The wing of our aircraft cuts away the upper half of its printed nylon spine. We need a stiffener, one on each side, to carry the tail's bending past that cut.

Datum: the spine's axis, with x aft from the spinner's tip. The motor nacelle's socket ends at x = 342. The tail boom, 22 mm in diameter, starts at x = 565. The wing bolts stand at x = 395 and 525. On each side there is room from 12 to 17 mm off the middle plane, down to 15 mm below the axis; towards the rear the spine narrows, and at x = 595 the room ends 16 mm off the middle plane and 4 mm below the axis. The wing lies above: its underside is lowest near x = 417, 1.0 mm above the axis, and stays 2.7 mm or more above it behind x = 495. The part is held by the nylon along its length.

In the hardest landing the tail puts 88 N m into the spine at the rear bolt, shared by the pair. Count on no help from the nylon ahead of x = 543; from there to the boom it is much thicker and shares the load. Quantity: 300 a year.

Each side takes 44 N m at the rear bolt. A plate 3 mm thick is 14.7 mm high there, so the stress is 44,000 / 107 mm³ = 410 MPa. 7075-T6 stands that; 6061 would yield. A flat profile suits water-jet cutting, and glue holds the plate in the nylon. A laser would leave 7075 with a softened, finely cracked edge, just where the stress is highest.

It runs from x = 352 to 595, which overlaps the boom by 30 mm. Its lower edge rises towards the rear as the spine narrows. At x = 543 the plate is still 13.9 mm high, which keeps the stress under 460 MPa; behind that the thicker nylon helps.

Three slots of 40 × 6 mm at mid-height save about 6 g. Near the neutral line they cost only 8% of the bending strength, and the last one ends 24 mm ahead of the rear bolt, where the load peaks.

The top edge dips to clear the wing. A straight edge 1.3 mm above the axis would stand up to 0.3 mm into the wing's underside between about x = 397 and 442. So the edge lies 0.5 mm above the axis from x = 352 to 470, which leaves a gap of 0.5 mm where the wing is lowest, and rises from there to 1.3 mm at x = 495. The plate is 14.0 mm high along the dip and keeps its full 14.7 mm at the rear bolt.

The part in CadQuery (millimetres):

```python
"""Keel. Carries the tail's and the nacelle's bending past the wing's seat, drawn flat."""

import cadquery as cq

KEEL = [(352, 0.5), (352, -13.5), (495, -13.5), (530, -12.4), (565, -9.6), (595, -4), (595, 2.5), (540, 2.5), (495, 1.3), (470, 0.5)]  # the top edge dips under the wing
KEEL_T = 3
KEEL_WINDOWS = (385, 433, 481)
KEEL_WINDOW = (40, 6)

result = (
    cq.Workplane("XY")
    .polyline(KEEL)
    .close()
    .pushPoints([(x, (KEEL[0][1] + KEEL[1][1]) / 2) for x in KEEL_WINDOWS])
    .slot2D(*KEEL_WINDOW)
    .extrude(KEEL_T)
)
```
